The housing is the leg of a steered drive wheel: it hangs from a ring gear, holds the axle and keeps the oil round two gear pairs. Datum is the axle's centre under the steering axis, x along the axle. The ring gear bolts on at 148 mm height with eight M8 and two 6 mm dowels. A motor pinion, 25 mm across, comes down the steering axis to 127 mm and drives a 120 mm gear at x = 70; below that gear stand two 52 mm bearings and a bevel pinion, which meets a 136 mm crown gear on the axle. The axle's inner bearing (80 mm) backs against x = 12 behind a 72 mm seal; a cover with a 139 mm spigot closes the far side at x = 108. The wheel, 230 × 70 mm, is centred on the datum and hollow towards the housing, 166 mm across, down to x = −19. It brings 10 kN upwards and 3.2 kN sideways at the floor, above which 25 mm must stay clear; 300 a year.

Rooms, bosses and a shelf over the wheel in one oil-tight piece call for a casting, and 300 a year suits sand moulds. Cast iron is stiff and machines well.

The mould parts at x = 70, through the bevel pinion's axis, and the sides draw at 1.5°. The body is 170 mm wide with a round bottom round a 150 mm oil room, so its walls are 9 to 10 mm. Its lowest point is 28.8 mm above the floor.

To bring the inner bearing close to the load, a ribbed nose reaches into the hollow wheel as far as x = −1. It leaves over 7 mm of iron round the bearing. The shelf that holds the motor pinion clears the tyre by 4 mm.

The helical gear dips 3.5 mm into the oil at the level plug's lower edge. A ring-shaped air room round the motor pinion takes the warm oil's swelling, and its inner wall keeps spray off the breather. An O-ring groove surrounds both upper rooms.

The part in build123d (millimetres):

```python
"""Gearbox housing."""

import math
from build123d import *

WHEEL_D = 230
AXLE_Z = WHEEL_D / 2
LEAD = 0.5  # lead-in chamfer
PITCH = {3: 0.5, 4: 0.7, 5: 0.8, 6: 1, 8: 1.25, 10: 1.5, 12: 1.75}
DOWEL_D = 6
DOWEL_HOLE = 10  # depth in the blind piece


def circle(d, count, start=0, z=0, centre=(0, 0)):
    """Points evenly spaced on a circle of diameter d."""
    turns = [math.radians(start + 360 * k / count) for k in range(count)]
    return [(centre[0] + d / 2 * math.cos(a), centre[1] + d / 2 * math.sin(a), z) for a in turns]


def polar(r, angle, z=0):
    return circle(2 * r, 1, angle, z)[0]


RING_Z = 263
OFFSET = 70  # from the steering axis to the bevel pinion; the casting parts here
WHEEL_SEAL = (50, 72, 8)
PINION_BEARING = (25, 52, 16.25, 15, 13, 1, 6.3, 16, 13.86, 11.92, -82.9, 93.2)
WHEEL_BEARING = (40, 80, 19.75, 18, 16, 1.5, 9.4, 17, 13.86, 11.99, -131, 144.4)
BOX_R, BOX_IN, BOX_OUT, BOX_EDGE, DRAFT = 85, 39, 108, 5, 1.5
BOX_TOP = RING_Z - AXLE_Z
TUB_SKIRT_Z, TUB_SLOPE, TUB_TIP_R, TUB_TIP_W, TUB_TIP_Z = 107, 15, 138, 152, (115, 120)
TUB_CLEAR_R, TUB_BULGE_R = WHEEL_D / 2 + 4, 29
NOSE_X, NOSE_R, NOSE_RIBS = -1, 46, 6
LUG_X, LUG_Y, LUG_Z = (42, 84), (-80, -30), (-76, -49)
DRAIN_AT, DRAIN_TAP = (OFFSET, LUG_Y[0], -66), 11
LEVEL_AT = (60, BOX_R, 135)  # M10x1; the oil stands at its lower edge, where the helical pair dips in 3.5
FILLER_AT, FILLER_D, FILLER_TAP = (29, 84, 138.5), 12, 14  # M12x1.5 beside it, above the oil
SIGHT_AT, SIGHT_D = (BOX_OUT, -58, 82), 14  # M14x1.5; with the oil drained, it takes a borescope to the bevel teeth
BREATHER_ANGLE, BREATHER_Z, BREATHER_TAP, BREATHER_HOLE = 116, 141, 10, 4  # M8x1 in the flank, into the air room
SEAM_W, SEAM_H = 4, 1.2  # the bead on the parting line
ROOM_R, ROOM_X, ROOM_TOP, BOSS_W, BOSS_Z, ROOM_EDGE = 75, (48, 82), 117, 80, 71, 5  # oil room
GEAR_ROOM_D, GEAR_ROOM_Z, MOTOR_ROOM_D = 122, 125, 34
AIR_ROOM, AIR_ROOM_Z = (96, 44), 136  # a ring-shaped room for warm oil and air; its inner wall keeps the pinion's spray off the breather
CUP_SHOULDER_D = 48.5
RETAINER_PCD = 68
RETAINER_SCREWS = circle(RETAINER_PCD, 4, 45)  # M6
OIL_HOLES, OIL_HOLE_D = [(OFFSET, y, GEAR_ROOM_Z) for y in (-52, 52)], 12
TUB_SCREWS = [(x, side * y, 0) for x, y in ((-52, 50), (-8, 72), (46, 70), (92, 70)) for side in (-1, 1)]  # M8
TUB_DOWELS = [(15, -74, 0), (15, 74, 0)]
TUB_GROOVE = (2.5, 1.55)
TUB_LAND = 3
TUB_TAP, RETAINER_TAP, COVER_TAP = 17, 13, 12
COVER_PCD = 151
COVER_BORE = 139
COVER_SCREWS = circle(COVER_PCD, 8, 22.5)
BEVEL_TOE = 44
BEVEL_COLLAR = (72, 74)
PINION_SHIM = (35, 25, 1)
LOWER_CUP_Z = BEVEL_COLLAR[1] + PINION_SHIM[2] + PINION_BEARING[2]  # back of the lower pinion bearing's cup
INNER_CUP_X = 12  # back of the wheel side cup
X, Y, Z = Vector(1, 0, 0), Vector(0, 1, 0), Vector(0, 0, 1)
UP = (Align.CENTER, Align.CENTER, Align.MIN)


def corners(points):
    """A half section with its chamfers worked out: (diameter, z)."""
    out = []
    for k, (d, z, *edge) in enumerate(points):
        here = Vector(d / 2, z)
        for other in (points[k - 1], points[(k + 1) % len(points)]) if edge else ():
            cut = here + (Vector(other[0] / 2, other[1]) - here).normalized() * edge[0]
            out.append((2 * cut.X, cut.Y))
        out += [] if edge else [(d, z)]
    return [p for k, p in enumerate(out) if math.dist(p, out[k - 1]) > 1e-6]


def section(points):
    return Face(Wire.make_polygon([(d / 2, 0, z) for d, z in corners(points)]))


def band(outside, bore, low, high):
    """The sketch of a groove or tube."""
    return section([(bore, low), (outside, low), (outside, high), (bore, high)])


def facing(spots, way):
    return [Plane(spot, z_dir=way).location for spot in spots]


def level(spots, z):
    return [(x, y, z) for x, y, *_ in spots]


def drill(spots, d, depth, way=-Z, lead=0.0):
    with Locations(*facing(spots, way)):
        Cylinder(d / 2, depth, align=UP, mode=Mode.SUBTRACT)
        if lead:
            Cone(d / 2 + lead, d / 2, lead, align=UP, mode=Mode.SUBTRACT)


def tap(spots, d, depth, way=-Z):
    """Blind threads, drilled three pitches deeper."""
    drill(spots, d, depth, way)
    drill(spots, d - PITCH[d], depth + 3 * PITCH[d], way)


def drafted(size, x):
    """A size at the parting, less the draft as far as x."""
    return size - abs(x - OFFSET) * math.tan(math.radians(DRAFT))


def u_wire(x, r, top):
    a, b, c, d = (Vector(x, y, z) for y, z in ((r, top), (r, 0), (-r, 0), (-r, top)))
    return Wire([Edge.make_line(a, b), Edge.make_three_point_arc(b, (x, 0, -r), c), Edge.make_line(c, d), Edge.make_line(d, a)])


def box_body(top):
    """The upright body with its round bottom."""
    with BuildPart() as body:
        add(Solid.make_loft([u_wire(x, drafted(BOX_R, x) + SEAM_H * (x == OFFSET), top + 10) for x in (BOX_IN, OFFSET - SEAM_W / 2, OFFSET, OFFSET + SEAM_W / 2, BOX_OUT)], ruled=True))
        ends = body.faces().sort_by(Axis.X)
        fillet([e for face in (ends[0], ends[-1]) for e in face.edges() if e.center().Z < top], BOX_EDGE)
    return body.part


def box_tub(top):
    """The shelf over the wheel, which holds the motor pinion; its underside rises away from the body and clears the tyre."""
    nose, low = drafted(BOX_R, 0) * math.cos(math.radians(DRAFT)), TUB_SKIRT_Z
    with BuildPart() as tub:
        with BuildSketch(Plane.XY.offset(low)):
            Circle(nose)
            Polygon(polar(nose, 90 + DRAFT)[:2], polar(nose, 270 - DRAFT)[:2], (OFFSET, -BOX_R), (OFFSET, BOX_R), align=None)
        extrude(amount=top + 10 - low)
        with BuildSketch(Plane.XZ):
            Polygon((BOX_IN, low), (-BOX_R, low + (BOX_IN + BOX_R) * math.tan(math.radians(TUB_SLOPE))), (-BOX_R, low), align=None)
        extrude(amount=2 * BOX_R, both=True, mode=Mode.SUBTRACT)
        with BuildSketch(Plane.XY.offset(low)):
            Circle(TUB_BULGE_R)
            Polygon((0, TUB_BULGE_R), (0, -TUB_BULGE_R), (BOX_IN, -TUB_BULGE_R - 2), (BOX_IN, TUB_BULGE_R + 2), align=None)
        extrude(amount=top - low)
        with Locations(Plane((BOX_IN + 1, 0, 0), z_dir=-X)):
            Cone(TUB_CLEAR_R, TUB_CLEAR_R + 2 * BOX_R * math.tan(math.radians(DRAFT)), 2 * BOX_R, align=UP, mode=Mode.SUBTRACT)
    return tub.part


def box_tip(top):
    """The shelf on the outer side, which holds the helical gear."""
    with BuildPart() as tip:
        with BuildSketch() as plan:
            Polygon((OFFSET, -TUB_TIP_W / 2), (TUB_TIP_R + 1, -drafted(TUB_TIP_W / 2, TUB_TIP_R)), (TUB_TIP_R + 1, drafted(TUB_TIP_W / 2, TUB_TIP_R)), (OFFSET, TUB_TIP_W / 2), align=None)
            Circle(TUB_TIP_R, mode=Mode.INTERSECT)
            fillet([v for v in plan.vertices() if v.X > BOX_OUT and abs(v.Y) > 1], BOX_EDGE)
        extrude(amount=top + 10)
        with BuildSketch(Plane.XZ):
            Polygon((0, 0), (TUB_TIP_R + 1, 0), (TUB_TIP_R + 1, TUB_TIP_Z[1]), (BOX_OUT - 1, TUB_TIP_Z[0]), (0, TUB_TIP_Z[0]), align=None)
        extrude(amount=TUB_TIP_W, both=True, mode=Mode.SUBTRACT)
    return tip.part


def box_nose():
    """The ribbed boss that reaches into the wheel."""
    with BuildPart() as nose:
        revolve(section([(0, NOSE_X), (2 * NOSE_R, NOSE_X), (2 * NOSE_R + 8, BOX_IN - 8), (2 * NOSE_R + 24, BOX_IN), (2 * NOSE_R + 24, BOX_IN + 1), (0, BOX_IN + 1)]), Axis.Z)
        rib = Solid.make_loft([Wire.make_polygon([(0, -w, z), (r, -w, z), (r, w, z), (0, w, z)]) for z, r, w in ((NOSE_X + 8, NOSE_R - 2, 3), (BOX_IN + 1, ROOM_R, 4.5))], ruled=True)
        with PolarLocations(0, NOSE_RIBS):
            add(rib)
    return Plane.YZ * nose.part


def box_lug():
    """The square corner that carries the drain plug."""
    with BuildPart() as lug:
        for x in (LUG_X[0], OFFSET, LUG_X[1]):
            with BuildSketch(Plane.YZ.offset(x)):
                with Locations((sum(LUG_Y) / 2, sum(LUG_Z) / 2)):
                    RectangleRounded(*(2 * drafted((high - low) / 2, x) for low, high in (LUG_Y, LUG_Z)), 4)
        loft(ruled=True)
        ends = lug.faces().sort_by(Axis.X)
        fillet(ends[0].edges() + ends[-1].edges(), 2.5)
    return lug.part


def box_skin(top=BOX_TOP):
    """The casting's outside."""
    with BuildPart() as skin:
        add([box_body(top), box_tub(top), box_tip(top), box_nose(), box_lug()])
        split(bisect_by=Plane.XY.offset(top), keep=Keep.BOTTOM)
    return skin.part


def box_room():
    """The oil room, with an ear each side of the bevel pinion's boss."""
    with BuildPart() as room:
        with BuildSketch(Plane.YZ.offset(ROOM_X[0])) as sketch:
            Circle(ROOM_R)
            Rectangle(2 * ROOM_R, ROOM_TOP, align=(Align.CENTER, Align.MIN))
            with Locations((0, BOSS_Z)):
                Rectangle(BOSS_W, ROOM_TOP, align=(Align.CENTER, Align.MIN), mode=Mode.SUBTRACT)
            fillet([v for v in sketch.vertices() if v.Y > BOSS_Z - 1], 2 * ROOM_EDGE)
        extrude(amount=ROOM_X[1] - ROOM_X[0])
        fillet(room.edges().filter_by(Plane.YZ), ROOM_EDGE)
    return room.part


def tub_seal_outline(grow=0.0):
    """Round the air room and the helical gear's room."""
    small, large = (d / 2 + TUB_LAND + grow for d in (AIR_ROOM[0], GEAR_ROOM_D))
    touch = 90 + math.degrees(math.asin((large - small) / OFFSET))
    a, b, c, d = (Vector(x, 0) + polar(r, side * touch) for x, r, side in ((0, small, 1), (OFFSET, large, 1), (OFFSET, large, -1), (0, small, -1)))
    return Wire([Edge.make_line(a, b), Edge.make_three_point_arc(b, (OFFSET + large, 0), c), Edge.make_line(c, d), Edge.make_three_point_arc(d, (-small, 0), a)])


BOX_COVER_SCREWS = [(BOX_OUT, y, z) for z, y, _ in COVER_SCREWS]
BOX_RETAINER_SCREWS = [(OFFSET + x, y, GEAR_ROOM_Z) for x, y, _ in RETAINER_SCREWS]
OIL_PORTS = [(DRAIN_AT, Y, 60), (LEVEL_AT, -Y, 32)]  # mouth, way, depth
BREATHER_AT, BREATHER_WAY = polar(drafted(BOX_R, 0), BREATHER_ANGLE, BREATHER_Z), -Vector(polar(1, BREATHER_ANGLE))
PORT_DEEP = 44  # the filler and the breather, from the flank

with BuildPart() as housing:
    add(box_skin())
    add(box_room(), mode=Mode.SUBTRACT)
    drill([(BOX_OUT, 0, 0)], COVER_BORE, BOX_OUT - ROOM_X[1] + ROOM_EDGE, -X, 1)
    drill([(ROOM_X[1], 0, 0)], WHEEL_BEARING[1], ROOM_X[1] - INNER_CUP_X, -X)
    drill([(NOSE_X, 0, 0)], WHEEL_SEAL[1], BOX_IN, X, 1)
    tap(BOX_COVER_SCREWS, 6, COVER_TAP, -X)
    drill([(OFFSET, 0, GEAR_ROOM_Z)], GEAR_ROOM_D, BOX_TOP, Z)
    drill([(0, 0, GEAR_ROOM_Z)], MOTOR_ROOM_D, BOX_TOP, Z)
    revolve(band(*AIR_ROOM, AIR_ROOM_Z, BOX_TOP), Axis.Z, mode=Mode.SUBTRACT)
    drill([(OFFSET, 0, GEAR_ROOM_Z)], PINION_BEARING[1], GEAR_ROOM_Z - LOWER_CUP_Z + PINION_BEARING[4], lead=LEAD)
    drill([(OFFSET, 0, GEAR_ROOM_Z)], CUP_SHOULDER_D, GEAR_ROOM_Z - BEVEL_TOE + 1)
    drill(OIL_HOLES, OIL_HOLE_D, GEAR_ROOM_Z - BOSS_Z - 30)
    tap(BOX_RETAINER_SCREWS, 6, RETAINER_TAP)
    drill(level(TUB_SCREWS[:2], BOX_TOP), 8, TUB_TAP + 2)  # through the shelf
    tap(level(TUB_SCREWS[2:], BOX_TOP), 8, TUB_TAP)
    drill(level(TUB_DOWELS, BOX_TOP), DOWEL_D, DOWEL_HOLE)
    for spot, way, depth in OIL_PORTS:
        drill([spot], 10, DRAIN_TAP, way)
        drill([spot], 9, depth, way)
    drill([SIGHT_AT], SIGHT_D, BOX_OUT - OFFSET, -X)
    drill([FILLER_AT], FILLER_D, FILLER_TAP, -Y)
    drill([FILLER_AT], FILLER_D - 1.5, PORT_DEEP, -Y)
    drill([BREATHER_AT], 8, BREATHER_TAP, BREATHER_WAY)
    drill([BREATHER_AT], 7, BREATHER_TAP + 3, BREATHER_WAY)
    drill([BREATHER_AT], BREATHER_HOLE, PORT_DEEP, BREATHER_WAY)
    width, deep = TUB_GROOVE
    extrude(Pos(0, 0, BOX_TOP) * Face(tub_seal_outline(width / 2), [tub_seal_outline(-width / 2)]), amount=deep, dir=-Z, mode=Mode.SUBTRACT)

result = housing.part
```
